In a measuring head, one holder must keep a condenser lens, a slit and a beam-splitter cube in line on a vertical light path. Take the cube's centre as datum. The cube is 10 mm; the operator's eyepiece looks at it from the front. The slit, in a disc 16 mm across and 0.5 mm thick, lies 9.5 mm above the datum. The lens, 20 mm across, has its flat face 12 mm above. The holder fixes to an upright bench face 26 mm behind the light path, through two holes for M4 screws 20 mm apart and 2 mm below the datum. A 50 W lamp's glass begins 27 mm above the datum, a moving mirror's case 24 mm below it, and the eyepiece 30 mm in front. Stray light must be kept down. Two a year.

All three optics sit in one aluminium block, 32 × 42 × 32 mm, so the line of lens and slit depends on machining and not on adjustment. Aluminium also leads the lamp's heat away to the bench, and black anodising takes up stray light.

Lens and slit go in from the top. The lens rests in a seat 20.1 mm across and 2 mm deep. A smaller one of 16.1 mm goes on to 4.5 mm below the top and holds the slit. Each has 0.1 mm for cement. Both are bored from one side, so they share an axis with the 6 mm light hole below.

The cube slides in from the front, through a pocket 20 mm wide and 10.2 mm high, which stays open to the eyepiece. Its rear wall stops the cube 5 mm behind the axis, which centres it from front to back; sideways it is set on the light while it is cemented. Two M4 threads in the back, 10 mm deep, end short of the pocket.

The model, in OpenSCAD:

```openscad
// Condenser mount. The origin lies on the light path, 110 mm below the cube's centre; Z points up and the front faces -Y.

$fn = 96;
eps = 0.01;

DRILL_POINT = 118;
PITCH = 0.7;  // ISO 261, M4

function about(middle, size) = [middle - size / 2, middle + size / 2];
function size(span) = span[1] - span[0];

BOND = 0.1;
PORT_Z = 110;
CONDENSER_LENS = 20;
LENS_SEAT = 2;
CONDENSER_MOUNT = [about(0, 32), [-16, 26], [92, 124]];
CONDENSER_BORE = 6;
CONDENSER_SCREWS = [for (x = about(0, 20)) [x, 108]];
SLIT = 16;  // disc across
SLIT_Z = 119.5;
SPLITTER = 10;
SPLITTER_POCKET = [about(0, 20), [PORT_Z - SPLITTER / 2, PORT_Z + SPLITTER / 2 + 0.2], [-SPLITTER / 2, -CONDENSER_MOUNT[1][0]]];

module block(xs, ys, zs) {
    translate([xs[0], ys[0], zs[0]])
        cube([size(xs), size(ys), size(zs)]);
}

// A rectangle with round corners, extruded over the span ws.
module rounded(us, vs, ws, radius) {
    translate([0, 0, ws[0]])
        linear_extrude(size(ws))
            offset(r = radius) offset(delta = -radius)
                translate([us[0], vs[0]])
                    square([size(us), size(vs)]);
}

module bored(d, depth) {
    translate([0, 0, -depth])
        cylinder(d = d, h = depth + eps);
}

// Blind threads, drilled three pitches deeper, that end in the drill's point.
module tapped(d, depth, pitch) {
    drill = d - pitch;
    deep = depth + 3 * pitch;
    rotate_extrude()
        polygon([
            [0, eps],
            [0, -deep - drill / 2 / tan(DRILL_POINT / 2)],
            [drill / 2, -deep],
            [drill / 2, -depth],
            [d / 2, -depth],
            [d / 2, eps]
        ]);
}

low = CONDENSER_MOUNT[2][0];
high = CONDENSER_MOUNT[2][1];

difference() {
    block(CONDENSER_MOUNT[0], CONDENSER_MOUNT[1], CONDENSER_MOUNT[2]);

    translate([0, 0, high]) {
        bored(CONDENSER_BORE, high - low + eps);
        bored(CONDENSER_LENS + BOND, LENS_SEAT);
        bored(SLIT + BOND, high - SLIT_Z);
    }

    rotate([90, 0, 0])
        rounded(SPLITTER_POCKET[0], SPLITTER_POCKET[1], SPLITTER_POCKET[2] + [0, eps], 4.5);

    for (p = CONDENSER_SCREWS)
        translate([p[0], CONDENSER_MOUNT[1][1], p[1]])
            rotate([-90, 0, 0])
                tapped(4, 10, PITCH);
}
```
